A moulded belt guard on a compactor is open toward the engine, and we need the part that shuts that side. Take the deck's top at mid-length as datum. The guard's rim stands on the deck from 132 mm ahead to 138 behind. Its rear edge is upright, its front edge leans back 16 degrees, and its top is 192 high with 20 mm corners. The rim lies 18 mm out from the engine's flange, and the clutch drum starts at 21.

A 30 mm clutch hub passes through, 106 above the deck. It moves with the engine from 28 ahead to 39 behind when belts are set. A small block that takes a guard screw is welded on the outer face, near the rear edge, 124 to 156 high. The load is the guard's shaking and the odd knock. One per machine, 2,000 yearly.

A flat plate is enough: 4 mm mild steel, laser cut, welded upright on the deck and powder coated with it. The thickness gives the screw block a firm base to be welded to. It also fits the gap, leaving 14 mm to the engine's flange and 3 mm to the drum.

The outline follows the guard's rim exactly, so the rim closes against the plate all round and needs no lip of its own.

The hub travels 67 mm, so the opening is a level slot with its end centres 67 mm apart, 106 mm above the deck. It is 44 mm wide, which leaves 7 mm round the 30 mm hub at every setting. The engine can then be shifted with the plate in place, and its shaft goes through the slot when the engine is fitted.

The model, in CadQuery:

```python
"""Guard back, drawn lying flat.

The origin is on the deck's top at mid-length: x runs to the rear, y up from the deck,
and z outward from the face toward the engine.
"""

import math
import cadquery as cq


def tan(angle): return math.tan(math.radians(angle))


ENGINE_SLIDE = (-31, 36)
ENGINE_X = 3
CRANK_Z = 106
SLIDE_X, SLIDE_L = ENGINE_X + sum(ENGINE_SLIDE) / 2, ENGINE_SLIDE[1] - ENGINE_SLIDE[0]
GUARD_FRONT = -132
GUARD_REAR = 138
GUARD_H = 192
GUARD_LEAN = 16
GUARD_CORNER = 20
BACK_T = 4
BACK_SLOT = 44


guard_outline = [
    (GUARD_FRONT, 0),
    (GUARD_REAR, 0),
    (GUARD_REAR, GUARD_H),
    (GUARD_FRONT + GUARD_H * tan(GUARD_LEAN), GUARD_H),
]

slot = (
    cq.Workplane("XY")
    .center(SLIDE_X, CRANK_Z)
    .slot2D(SLIDE_L + BACK_SLOT, BACK_SLOT)
    .extrude(BACK_T)
)

back = (
    cq.Workplane("XY")
    .polyline(guard_outline)
    .close()
    .extrude(BACK_T)
    .edges("|Z")
    .edges(">Y")
    .fillet(GUARD_CORNER)
    .cut(slot)
)

result = back
```
